- Purpose: carry a washable pre-filter above the inlet guard of a fan unit, and lead all the air from it to the guard.
- Datum: centre of the guard's top face.
- Guard: flat stainless sheet, 426 mm square. Its slots lie within a 240 mm circle.
- Pre-filter: 370 × 370 × 15 mm, 350 g, with a frame 15 mm wide round the mat. It lies on the part and slides out to the front for its monthly wash.
- Retainers stand left, right and behind, their inner faces 186 mm from the centre.
- Airflow: 730 m³/h downward.
- Height: at most 87 mm above the guard, with the pre-filter and its retainers included.
- Surfaces are wiped with isopropanol and may not shed.
- Volume: 600 a year.

If the pre-filter lay on the guard, only the mat over the slots would draw: 0.203 m³/s through 0.045 m² is 4.5 m/s. Lifted clear, the whole 340 × 340 mm of mat works, at 0.203 / 0.116 = 1.8 m/s. It then resists less and clogs more slowly.

So the part is an open frame with closed sides, 25 mm high. The air from the mat's corners flows inward through that height.

I cut it from 1 mm 304 stainless by laser and fold down four sides. The load is a 350 g filter, so thin sheet is enough, and the bare surface has no paint to shed. The lower edges stand on the guard and are TIG-welded to it.

Sides no longer than their bends would leave a slit 1.4 mm wide at each corner, where air gets in past the filter. So each side runs on by 0.8 mm at both ends below its bend, which narrows the slit to 0.3 mm, and the four corners are TIG-welded shut and dressed flush. The weld also fills the 2 mm notch between the bends.

The top is 370 mm square, like the pre-filter, and stays 1 mm clear of the retainers. Its rim is 15 mm wide: it carries the filter's frame all round and covers none of the mat.

The part in CadQuery (millimetres):

```python
"""Intake box. Stands the prefilter off the guard, so that its whole mat draws.

The origin is the centre of the box's top, 25 above the guard's top face.
"""

import math

import cadquery as cq

THIN = 1
FILTER_RIM = 15
PREFILTER = 370
INTAKE_H = 25


def flange(out, length, height, t):
    """A square bend and its leg, folded down from z = 0 with its outer face at x = out."""
    x, z = out - 2 * t, -2 * t  # the middle of the bend
    c = math.sqrt(0.5)
    return (
        cq.Workplane("XZ")
        .moveTo(x, 0)
        .threePointArc((x + 2 * t * c, z + 2 * t * c), (out, z))
        .lineTo(out, -height)
        .lineTo(out - t, -height)
        .lineTo(out - t, z)
        .threePointArc((x + t * c, z + t * c), (x, -t))
        .close()
        .extrude(length / 2, both=True)
    )


def pan(size, height, t):
    """Its top lies on z = 0, and its four edges are folded down."""
    piece = cq.Workplane("XY").rect(size - 4 * t, size - 4 * t).extrude(-t)
    edge = flange(size / 2, size - 4 * t, height, t)
    # Below its bend each side runs on toward its neighbour; the weld that shuts the corner is left out.
    wing = t - 0.2
    leg = cq.Workplane("XY", origin=((size - t) / 2, 0, -2 * t)).rect(t, size - 4 * t + 2 * wing).extrude(2 * t - height)
    edge = edge.union(leg)
    for angle in (0, 90, 180, 270):
        piece = piece.union(edge.rotate((0, 0, 0), (0, 0, 1), angle))
    return piece


opening = (
    cq.Workplane("XY")
    .rect(PREFILTER - 2 * FILTER_RIM, PREFILTER - 2 * FILTER_RIM)
    .extrude(-THIN)
    .edges("|Z")
    .fillet(3)
)

box = pan(PREFILTER, INTAKE_H, THIN).cut(opening)

result = box
```
